Staff in front of an outdoor circuit breaker should see through its beam's window which way the middle pole shaft stands, so a small arm on the shaft's front end must carry a marker pin with a 10 mm seat, 58 mm from the shaft's axis. Seen from the front, the pin stands at 153° anticlockwise from level right when closed and 45° further when open; the window reaches from 24.5 mm below the axis to 100 mm above it. On a core of 25.7 mm the shaft has six straight spline teeth, 5.95 mm wide and 29.98 mm over their tips, one of which points level right when closed; the arm's rear face sits 14 mm behind the shaft's end, nothing clamps it there, every operation jolts it, and 600 are needed a year.

The arm carries almost no load, but it must not creep along a shaft that jolts at every operation. With nothing to clamp it, I make the spline a press fit: grooves of 5.92 mm on 5.95 mm teeth, and 29.92 mm over the tips against 29.98.

It is laser-cut from 9.53 mm C45 plate, then broached for the spline, reamed for the pin and painted. The hub has a 21 mm radius, which leaves 6 mm of steel outside the spline to hold the press fit. The end has a 13 mm radius, or 8 mm round the pin's hole.

The spline is broached 33° off the arm's centre line. With a shaft tooth at 120°, that puts the arm at 153°. The pin's centre then lies 26 mm above the axis when closed and 18 mm below it when open, both inside the window.

The model, in build123d:

```python
"""Indicator crank, drawn with its arm along +x instead of at 153 degrees. The shaft's axis is z, which points to the front from the arm's rear face."""

import math
from build123d import *

def polar(radius, angle):
    return Vector(radius * math.cos(math.radians(angle)), radius * math.sin(math.radians(angle)))


PLATE_10 = 9.53
RUN = 0.05
TIGHT = 0.03
END_SPLINE = (6, 26, 30, 6)
FLAG_R = 58
FLAG_ANGLE = 153
FLAG_HUB_R = 21
FLAG_END_R = 13
FLAG_SEAT = 10
CUT = Mode.SUBTRACT


def discs(diameter, places):
    with BuildSketch() as sketch:
        with Locations(*places):
            Circle(diameter / 2)
    return sketch.sketch


def arm(hub, length, end, angle=0):
    """A lever that tapers from the radius of its hub to that of its end."""
    side = math.degrees(math.acos((hub - end) / length))
    tip = polar(length, angle)
    with BuildSketch() as sketch:
        with BuildLine():
            heel = ThreePointArc(polar(hub, angle + side), polar(-hub, angle), polar(hub, angle - side))
            nose = ThreePointArc(tip + polar(end, angle - side), tip + polar(end, angle), tip + polar(end, angle + side))
            Line(heel @ 1, nose @ 0)
            Line(nose @ 1, heel @ 0)
        make_face()
    return sketch.sketch


def spline(size, turn=0, grip=0):
    """Straight spline to ISO 14. A hub that is pressed on is smaller by its grip."""
    teeth, minor, major, width = size
    with BuildSketch() as sketch:
        with PolarLocations(major / 2, teeth, turn):
            Rectangle(major / 2, width - grip)
        Circle((minor - grip) / 2)
        Circle((major - grip) / 2, mode=Mode.INTERSECT)
    return sketch.sketch


holes = [FLAG_R]
angle = FLAG_ANGLE
size = END_SPLINE
thickness = PLATE_10
hub = FLAG_HUB_R
end = FLAG_END_R
pin = FLAG_SEAT
grip = RUN + TIGHT

with BuildPart() as lever:
    with BuildSketch():
        add(arm(hub, max(holes), end))
        add(spline(size, -angle, grip), mode=CUT)
        add(discs(pin, [(r, 0) for r in holes]), mode=CUT)
    extrude(amount=thickness)

result = lever.part
```
